A lifting work platform has a railing on all sides. This is the top member along one long side, which people hold and lean on.

- It spans 3,070 mm, from outer corner to outer corner.
- Thirteen posts carry it, their middles 253.3 apart, the outermost flush with the corners. Each is 30 along the rail and 50 across it. Their tops are 885 above the floor.
- The railing's top is 915 above the floor.
- At both ends it meets another top member at a right angle, also 50 wide and flush with it above and below.
- Load: a person of 100 kg sitting between two posts, about 1 kN.
- No open ends or sharp corners at hand height.
- Indoor use.
- 20 a year.

Steel tube of 50 × 30 with 2 mm walls, laid flat, fills the 30 between the posts' tops and the railing's top. Its 50 width matches the posts, so the sides run flush and the welds are easy to reach. It is S235, sawn to length and welded.

With posts every 253 mm the tube has little to bear. One person between two posts gives 1,000 N × 253 / 4 = 63 N m, and 63,000 / 3,000 mm³ = 21 N/mm². Thicker walls would only add weight to a platform that has to be lifted.

Both ends are cut at 45°, so that the long side measures 3,070 and the short one 2,970. The mitres meet those of the neighbouring members and close the tubes at the corners, without caps or open edges. Left plain, they would meet in a square upright edge at each outer corner, at hand height. After welding, each is ground to a radius of 3, the same as the tube's own edges, which leaves at least 1.6 of the wall. Half of each round lies on this tube, whose tips so end 0.9 short of the corner. The other half lies on its neighbour, whose designer is asked to draw it too. Over the neighbours' outer sides the railing still spans 3,070. One piece runs the whole length, and no joint falls between the posts.

At 915 the railing is too low, however. The platform's floor lifts to about 1.7 m above the ground, where a guard-rail must be at least 1,100 high (ISO 14122-3). At 915 this one is 185 short, and a person who leans on it can go over. The posts' designer is therefore asked to lengthen them by 185, so that their tops are 1,070 above the floor and the railing's top is at 1,100. All the top members rise with them. The gates' designer is asked to make them 185 taller, not to hang them higher, so that their bottom rails stay 30 above the floor, where switches sense them. The control pendant stands on an end member, and its designer is asked for a pole 185 shorter, so that screen and buttons stay at their height. This tube fits the longer posts as it is. Until they and the taller gates are fitted, nobody may stand on the platform, whose floor is about 0.8 m above the ground even when lowered.

The model, in CadQuery:

```python
"""Long top rail."""

from math import radians, tan
import cadquery as cq

RAILING_WALL = 2
DECK_W = 3070
POST_W = 30
POST_H = 50


def box_tube(length, width, height, wall, start=0, end=0):
    """Tube along x, from y = 0 to its width, centred in height. Mitres shorten the side at y = width."""
    profile = cq.Workplane("YZ", origin=(0, width / 2, 0))
    outer = profile.rect(width, height).extrude(length).edges().fillet(1.5 * wall)  # the ends too: mitred corners are ground round after welding
    bore = profile.rect(width - 2 * wall, height - 2 * wall).extrude(length).edges("|X").fillet(0.5 * wall)
    tube = outer.cut(bore)
    if start or end:
        mitres = (
            cq.Workplane("XY")
            .polyline([(0, 0), (length, 0), (length - width * tan(radians(end)), width), (width * tan(radians(start)), width)])
            .close()
            .extrude(height / 2 + 1, both=True)
        )
        tube = tube.intersect(mitres)
    return tube


length = DECK_W
end = 45

result = box_tube(length, POST_H, POST_W, RAILING_WALL, 45, end)
```
